Two of these close the front and back of a small dispenser's base, 40,000 a year in all. Each stands on the table, ties two side panels together and holds up one end of the deck, which a hand may press with 30 N. Measured from the middle of the bottom edge: the side panels' mid-planes are 46.25 mm to each side; each brings a tab 10 mm high and 2.5 thick, centred 13.5 up, into which a 2.3 mm screw with a 4.8 mm head is driven from outside. The deck is 90 wide and 2.5 thick, its top 30 above the table, and it runs through to this panel's outer face. Children assemble it; the base may be 130 mm wide at most.

All the joints are through cuts in a flat part, so it is laser cut from 2.5 mm plywood with no tooling.

The panel is 100 × 30 mm. That width leaves 2.45 mm of wood outside each side-panel slot, and the height brings its top level with the deck. A notch 90.2 mm wide and 2.5 deep takes the deck's end, so a press on the deck goes straight down to the table. A horn 4.9 mm wide at each end keeps the deck from shifting sideways.

The slots are 10.2 × 2.6 mm, a push fit on the tabs. The screw's head is wider than the slot by 1.1 mm on each side, so it clamps the panel. Between slot and notch 8.9 mm of wood remains. The panel is symmetrical, so front and back are the same piece and a child can't mix them up.

The part in CadQuery (millimetres):

```python
"""End panel."""

import cadquery as cq

PLY = 2.5
SLOT_PLAY = 0.1  # over the sheet, which is sorted by thickness: a snug push fit
TAB = 10
TAB_PLAY = 0.2  # along a slot, where both faces are cut
CORNER = 1
WIDTH = 100
BASE_H = 30
DECK_W = 90
DECK_Z = BASE_H - PLY
SIDE_Y = (DECK_W + PLY) / 2
END_TAB_Z = 13.5
UPWARD = (True, False)


def slot(width):
    """The slot along x that takes a tab of that width."""
    return cq.Workplane("XY").rect(width + TAB_PLAY, PLY + SLOT_PLAY).extrude(PLY)


panel = (
    cq.Workplane("XY")
    .rect(WIDTH, BASE_H, centered=UPWARD)
    .extrude(PLY)
    .edges("|Z")
    .fillet(CORNER)
)

# the deck lies in this notch
notch = (
    cq.Workplane("XY", origin=(0, DECK_Z, 0))
    .rect(DECK_W + TAB_PLAY, PLY, centered=UPWARD)
    .extrude(PLY)
)
panel = panel.cut(notch)

end_slot = slot(TAB).rotate((0, 0, 0), (0, 0, 1), 90)
for x in (-SIDE_Y, SIDE_Y):
    panel = panel.cut(end_slot.translate((x, END_TAB_Z, 0)))

result = panel
```
